Inside the short-circuit coil of a 63 A circuit breaker, a steel plunger jumps 3 mm up to a fixed core. It needs a guide that also keeps it apart from the winding.

Heights in mm from the case floor, all on one axis:

- **Plunger:** 4.5 diameter, 7.2 long. A spring holds it down with 2 N, and its lower end then rests at 0.9.
- **Core:** pressed in from the top. Its body is 4.94 across and runs from 11.1 to 16.0, where a 6.4 flange sits on the guide's rim.
- **Coil:** 6.8 clear inside, from 2.6 to 16.3. It carries 63 A for years in air of 40 °C.
- **Steel yoke:** the filled guide is pushed up through its 6.7 hole, which lies at 0.9 to 2.1.
- The plunger must move freely and come to rest without touching the case.
- The material must be flame retardant and insulating.
- Yearly need: 2,000,000.

There is only 1.15 mm a side between the plunger and the coil, and it must hold a wall and two clearances. A cup injection moulded in PBT-GF30 V0 fits: it insulates, is flame retardant and stays stiff beside a warm coil.

- **Wall:** about 0.8 mm. The outside grows from 6.28 mm at the floor to 6.6 mm at the rim, so it passes the yoke's 6.7 mm hole and the coil.
- **Bore:** the top 4.9 mm is straight at 4.9 mm diameter. The core is 0.04 mm larger and presses in along its whole body.
- **Taper:** below that the bore narrows to 4.72 mm, so that the core pin draws out. The plunger still has 0.11 mm a side at the tightest place.
- **Floor:** 0.85 mm thick, it sets the plunger's rest and so the 3 mm stroke. A 1.5 mm hole in it lets air in behind the rising plunger.

The model, in build123d:

```python
"""Coil tube, rim up. Z = 0 is its underside, 0.05 above the case floor."""

from build123d import *

PLAY = 0.05
LAP_IN = 19.5
YOKE_T = 1.2
YOKE_Y = (-18, -2.1)
TUBE_D, TUBE_BORE, TUBE_Y, TUBE_FLOOR = 6.6, 4.9, PLAY - LAP_IN, 0.85
CORE_L = 5.7
FLANGE_T = 0.8
TUBE_L = YOKE_Y[1] - YOKE_T / 2 - FLANGE_T - TUBE_Y
TUBE = [(0.75, 0), (TUBE_D / 2 - 0.16, 0), (TUBE_D / 2, TUBE_L), (TUBE_BORE / 2, TUBE_L), (TUBE_BORE / 2, TUBE_L + FLANGE_T - CORE_L), (TUBE_BORE / 2 - 0.09, TUBE_FLOOR), (0.75, TUBE_FLOOR)]


def outline(points):
    """A flat face through corners (x, y) or (x, y, radius)."""
    with BuildSketch() as sketch:
        with BuildLine():
            Polyline([p[:2] for p in points], close=True)
        make_face()
        for x, y, radius in (p for p in points if len(p) == 3):
            fillet(sketch.vertices().sort_by_distance((x, y, 0))[0], radius)
    return sketch.sketch


profile = TUBE

with BuildPart() as part:
    with BuildSketch(Plane.XZ):
        add(outline(profile))
    revolve(axis=Axis.Z)

result = part.part
```
